Datum: the rotor's axis; the arm runs outward.

- Closes the electronics bay of a drone's motor head and carries heat out of it. The head's top is 60 mm wide, from 94 mm inboard to 55 mm outboard.
- A motor with a 78 mm foot stands on top. Its four M5 screws, on a 60 mm circle at 45 degrees to the arm, go through into the head. Its foot also has M4 threads at (8, 22) and (−8, −22) mm.
- The motor controller, 95 g, hangs underneath, with M4 threads 78 mm inboard and 13 mm to each side. A finned sink, 32 by 60 mm, sits above it.
- Three motor leads pass 47 mm out, at −15, 0 and 15 degrees, in rubber bushes for 6 mm holes.
- Up to 15 N m and 270 N cross the motor's joint.
- Rain; 960 a year.

The motor's screws go through to the head, so they carry its torque and thrust. Under the motor, the lid is only squeezed between two metal faces. Inboard of it, the lid also carries the controller and the sink, about 115 g together. It can be thin, but it must not creep or hold back heat, which rules out plastic.

I choose 1.5 mm 5052 sheet. Controller and sink weigh on it about 45 mm inboard of the nearest motor screws. Even a jolt of ten times gravity makes that 11 N and 0.5 N m, or under 30 MPa across the screw holes, far below the sheet's yield. No screw holds that end to the head, so whether it rattles at the rotor's speeds is still to be tried. Under the 32 by 60 mm sink, each 10 W crossing it costs less than 0.1 K. It covers the head's full 149 by 60 mm, with 3 mm corners.

The part is flat, so a laser cuts outline and holes in one pass, and anodising protects it. The M5 screws get 5.5 mm holes and the M4 ones 4.5 mm. Two of the M4 screws fix the lid to the motor's foot. Motor, lid and controller then form one unit that can be run before it goes onto the arm.

CAD program (CadQuery, mm):

```python
"""Controller lid."""

import cadquery as cq

CLEAR = {3: 3.4, 4: 4.5, 5: 5.5, 6: 6.6}  # ISO 273 medium
HEAD_L = 110
HEAD_W = 60
BAY_REACH = 94
LID_T = 1.5
LID_SCREW = (8, 22)
PHASE_HOLE = 6
SINK_L = 32
SINK_SCREW = 13
MOTOR_PCD = 60
BASE_VENTS = 24
BASE_VENT = (46, 51)

LID_SCREWS = [(s * LID_SCREW[0], s * LID_SCREW[1]) for s in (-1, 1)]
SINK_X = SINK_L / 2 - BAY_REACH
SINK_SCREWS = [(SINK_X, s * SINK_SCREW) for s in (-1, 1)]
VENT_STEP = 360 / BASE_VENTS

lid = (
    cq.Workplane("XY", origin=(-BAY_REACH, 0, 0))
    .box(BAY_REACH + HEAD_L / 2, HEAD_W, LID_T, centered=(False, True, False))
    .edges("|Z")
    .fillet(3)
    .faces(">Z")
    .workplane(origin=(0, 0, 0))
    .polarArray(BASE_VENT[0] + 1, -VENT_STEP, 2 * VENT_STEP, 3)
    .hole(PHASE_HOLE)
    .polarArray(MOTOR_PCD / 2, 45, 360, 4)
    .hole(CLEAR[5])
    .pushPoints(SINK_SCREWS + LID_SCREWS)
    .hole(CLEAR[4])
)

result = lid
```
